A bracing cord steadies the mast of a small forklift robot. It comes up from the chassis behind, passes round the front of a post on the mast's head plate and goes back down the other side. Please design that post.

The cord is braided polyester, 0.8 mm thick, and lies just above the plate. It pulls the post rearward with about 1 N, more in a knock, and must not slip off over the top when it goes slack.

An M5 x 25 bolt with a head 8.5 mm across passes down through the post and the 3 mm plate. Below the plate it screws into a tapped plastic cap 11 mm deep. It should use about 10 mm of that thread and not come out beneath. The bolt is nylon and tightened by hand. Indoor use; 50,000 a year.

The bolt sets the length: 25 mm less 3 mm of plate and 10 mm of thread leaves 12 mm for the post.

It is a plain sleeve round the bolt, moulded in black acetal, which is smooth enough for the cord to slide and even out its two sides. The stem is 7 mm across at the plate. With a bore of 5.1 mm the wall there is just under 1 mm, enough because the bolt inside backs it up against the cord's 1 N.

At the top a flange, 9.8 mm across and 1.5 mm thick, keeps a slack cord from slipping off and gives the bolt's head a full seat. Stem and bore both widen slightly toward the flange. The sleeve is parted at the flange's face, so it draws from a simple two-plate mould with no slides.

The part in FreeCAD (millimetres):

```python
"""Top sleeve. Clamped on the head plate by the cap's bolt; the brace cord loops round it."""

import FreeCAD as App
import Part
from FreeCAD import Vector
from math import radians, tan

DRAFT = 0.6
SLOPE = tan(radians(DRAFT))
SNUG = 5.1
SLEEVE_D, SLEEVE_L, SLEEVE_FLANGE, SLEEVE_RIM = 7, 12, 9.8, 1.5

sleeve = Part.makeCone(SLEEVE_D / 2, SLEEVE_D / 2 + SLEEVE_L * SLOPE, SLEEVE_L)
flange = Part.makeCylinder(SLEEVE_FLANGE / 2, SLEEVE_RIM, Vector(0, 0, SLEEVE_L - SLEEVE_RIM))
bore = Part.makeCone(SNUG / 2, SNUG / 2 + SLEEVE_L * SLOPE, SLEEVE_L)
sleeve = sleeve.fuse(flange).removeSplitter().cut(bore)

result = sleeve
Part.show(result)
```
